A three-axis laboratory stage needs a piece that stands its third slide upright on the level ones. Datum: middle of the front bottom edge; y runs back, z up; mm.
- Below, a level plate ends at y 12.7. It has M2.5 threads at (x,y) (±7,10.45), a #6-32 thread at (0,9.15) and 2 mm dowels at (±14,10.45); threads usable 4 deep.
- In front, the upright slide's plate seats on y 0, from z 7 to 40. It has #6-32 threads at (x,z) (±6.35,18.4), usable 4 deep, and 2 mm dowels at (±14,9.5).
- Dowels stand 2.5 out of each plate.
- All screws go in from behind or above.
- Load: 9 N down, 33 mm in front of y 0.
- The two seating faces set the axes' squareness, 3 mrad for the whole stage.
- Quantity: 300 a year. Keep it light.

Squareness between two faces decides the process. I mill the bracket from 6061-T6 with both seating faces in one contour, so no second clamping comes between them, then black anodise it.

The load tips it forward with 9 × 33 = 297 N·mm. The foot screws sit about 10 mm behind the front edge, so the three share some 30 N. That allows a light shape: a 4 mm foot, a 2.5 mm wall and two 2.5 mm gussets that taper towards the top, 30.6 mm up.

Below z 12.5 the wall is 5 mm thick. The dowel holes there are 2.7 deep with a pilot to 3.3, and they reach inside the gussets, so a 2.5 mm wall would be cut through. The pocket's R 3.5 corners suit a stout cutter. It is open to the back and top, so every screw head can be reached. The dowel holes are 2.02 mm, a slip fit.

The part in CadQuery (millimetres):

```python
"""Bracket."""

import cadquery as cq

M2_5_CLEAR = 2.7
UNC6_CLEAR = 3.8


def grid(xs, ys):
    return [(x, y) for x in xs for y in ys]


def both(v):
    return (-v, v)


CORNER, STACK_Y, PITCH = 14, 7, 6.35
DOWEL_SLIP = 2.02
DOWEL_DEPTH, DOWEL_PILOT, DOWEL_SINK = 2.7, (1.8, 3.3), 2.2  # pilot: drill and its depth
CARRIAGE_W = 32.5
CARRIAGE_TAP_X = 5.1
BRACKET_W, BRACKET_D, BRACKET_H, BRACKET_TOP, BRACKET_HEEL, GUSSET_T = 31.75, 12.7, 30.6, 3.2, 6.35, 2.5
BRACKET_SIDE = [(0, 0), (BRACKET_D, 0), (BRACKET_D, BRACKET_HEEL), (BRACKET_TOP, BRACKET_H), (0, BRACKET_H)]
BRACKET_WALL, BRACKET_FOOT, BRACKET_R = 2.5, 4, 3.5
BRACKET_POCKETS = [(5, BRACKET_FOOT), (BRACKET_WALL, 12.5)]  # wall and bottom: the wall is thicker behind the dowels
BRACKET_Y, UPRIGHT_Z = CARRIAGE_W / 2 - BRACKET_D, 23.5
FOOT_HOLES = grid(both(STACK_Y), [CORNER - BRACKET_Y])
HEEL_HOLE = (0, 2 * PITCH - BRACKET_Y)
WALL_HOLES = grid(both(PITCH), [UPRIGHT_Z - CARRIAGE_TAP_X])
FOOT_DOWELS, WALL_DOWELS = grid(both(CORNER), [CORNER - BRACKET_Y]), grid(both(CORNER), [UPRIGHT_Z - CORNER])

# Outer faces to drill from: the underside (x runs backwards) and the upright seating face at y 0 (named back, though it is the bracket's front)
underside = cq.Workplane(cq.Plane(origin=(0, 0, 0), xDir=(-1, 0, 0), normal=(0, 0, -1)))
back = cq.Workplane("XZ")


def dowel_sockets(body, face, points):
    return (
        body.copyWorkplane(face)
        .pushPoints(points)
        .cskHole(DOWEL_SLIP, DOWEL_SINK, 90, depth=DOWEL_DEPTH)
        .pushPoints(points)
        .hole(*DOWEL_PILOT)
    )


bracket = cq.Workplane("YZ").polyline(BRACKET_SIDE).close().extrude(BRACKET_W / 2, both=True)

# Stepped pocket between the gussets
for wall, bottom in BRACKET_POCKETS:
    pocket = (
        cq.Workplane("XY")
        .box(BRACKET_W - 2 * GUSSET_T, BRACKET_D, 2 * BRACKET_H, centered=(True, False, False))
        .edges("|Y")
        .fillet(BRACKET_R)
        .translate((0, wall, bottom))
    )
    bracket = bracket.cut(pocket)

bracket = dowel_sockets(bracket, underside, FOOT_DOWELS)
bracket = dowel_sockets(bracket, back, WALL_DOWELS)
bracket = (
    bracket.copyWorkplane(underside)
    .pushPoints(FOOT_HOLES)
    .hole(M2_5_CLEAR, BRACKET_HEEL)
    .pushPoints([HEEL_HOLE])
    .hole(UNC6_CLEAR, BRACKET_HEEL)
    .copyWorkplane(back)
    .pushPoints(WALL_HOLES)
    .hole(UNC6_CLEAR, BRACKET_WALL)
)

result = bracket
```
